Both thumb joysticks of a handheld remote are soldered to this circuit board, with its radio, lamp and switch. Datum: middle of the case, +y away from the pilot; mm.

- Screws of 2.9 mm into 7 diameter bosses at (±40.5, 2) and (±14, 33.5).
- Joysticks centred at (±31.5, 22.6). From each centre: three pins at 2.5 pitch along y at x = +10, three along x at y = -10; four pins on 6.5 x 4.5 about (0, 10.25); four cage legs, 0.4 x 1, at (±7.8, ±6.65). Pins are 0.3 x 0.6.
- Lamp legs, 0.5 square, at 2.54 pitch about (6.5, 34.5). Switch pins at 2 pitch about (-3, 36.4), three in line.
- Wires at (-3, 30.5), (-21, 35) and (12.5, -8.5).
- Room: far wall at y = 39.6, recess wall at y = -16.6, posts of 8 diameter at (±50.5, 11).
- A thumb may press a stick with 60 N.
- Yearly need: 200.

One rectangle of FR4, 90 x 51 mm, holds every part and drops between the posts with 1.5 mm to spare on each side. Its far edge stops 0.6 mm short of the wall, which brings the lamp and switch up to their openings. Corners are rounded to 3 mm.

Thickness follows from the thumb. Each stick stands about 6 mm outside the line between two bosses 41 mm apart. Taking a strip 30 mm wide as a beam on them, 60 N gives 60 x 41 / 4 = 615 N mm and about 48 MPa at 1.6 mm, which FR4 stands easily. Stiffness decides: the strip sinks about 0.4 mm, and at 1 mm thick it would sink four times as far.

The board is etched and drilled by a supplier, so a few hole sizes serve everything. Pins of 0.3 x 0.6 mm and legs of 0.5 mm square measure about 0.7 mm across their corners and share 0.9 mm holes with the wires. The joysticks' cage legs measure 1.1 mm and get 1.4 mm. The screws pass through 3.2 mm holes.

The model, in FreeCAD:

```python
"""Remote board."""

import FreeCAD as App
import Part
from FreeCAD import Vector

BOARD_HOLE_D = 3.2
STICK_X = 31.5
STICK_Y = 22.6
STICKS = [(-STICK_X, STICK_Y), (STICK_X, STICK_Y)]
BOSSES = [(sx * x, y) for x, y in ((40.5, 2), (14, 33.5)) for sx in (-1, 1)]
PCB_W = 90
PCB_FRONT = -12
PCB_BACK = 39
PCB_T = 1.6
PCB_R = 3
LAMP_X = 6.5
LAMP_LEGS_Y = 34.5
LAMP_PITCH = 2.54
POWER_SWITCH_AT = (-3, 36.4)
SWITCH_PITCH = 2
SUPPLY_PADS, ANTENNA_PAD = [(-3, 30.5), (-21, 35)], (12.5, -8.5)
CAGE = 16
CAGE_T = 0.4
CAGE_LEG_Y = 6.65
POT_PITCH = 2.5
POT_PINS_AT = 10
CLICK_Y = 10.25
CLICK_PITCH_X = 6.5
CLICK_PITCH_Y = 4.5


def row(count, pitch):
    return [(k - (count - 1) / 2) * pitch for k in range(count)]


POT_PINS = {"x": [(POT_PINS_AT, step) for step in row(3, POT_PITCH)], "y": [(step, -POT_PINS_AT) for step in row(3, POT_PITCH)]}
CAGE_LEGS = [(x, y) for x in row(2, CAGE - CAGE_T) for y in row(2, 2 * CAGE_LEG_Y)]
CLICK_PINS = [(x, CLICK_Y + y) for y in row(2, CLICK_PITCH_Y) for x in row(2, CLICK_PITCH_X)]
LAMP_PINS = [(LAMP_X + step, LAMP_LEGS_Y) for step in row(2, LAMP_PITCH)]
SWITCH_PINS = [(POWER_SWITCH_AT[0] + step, POWER_SWITCH_AT[1]) for step in row(3, SWITCH_PITCH)]
PIN_HOLE, LEG_HOLE = 0.9, 1.4


def on_sticks(places):
    return [(x + dx, y + dy) for x, y in STICKS for dx, dy in places]


def drills(places, diameter):
    return [Part.makeCylinder(diameter / 2, PCB_T + 2, Vector(x, y, -1)) for x, y in places]


board = Part.makeBox(PCB_W, PCB_BACK - PCB_FRONT, PCB_T, Vector(-PCB_W / 2, PCB_FRONT, 0))
board = board.makeFillet(PCB_R, [e for e in board.Edges if e.BoundBox.ZLength > PCB_T / 2])

holes = drills(BOSSES, BOARD_HOLE_D)
holes += drills(on_sticks(POT_PINS["x"] + POT_PINS["y"] + CLICK_PINS) + LAMP_PINS + SWITCH_PINS + SUPPLY_PADS + [ANTENNA_PAD], PIN_HOLE)
holes += drills(on_sticks(CAGE_LEGS), LEG_HOLE)
board = board.cut(holes)

result = board
Part.show(result)
```
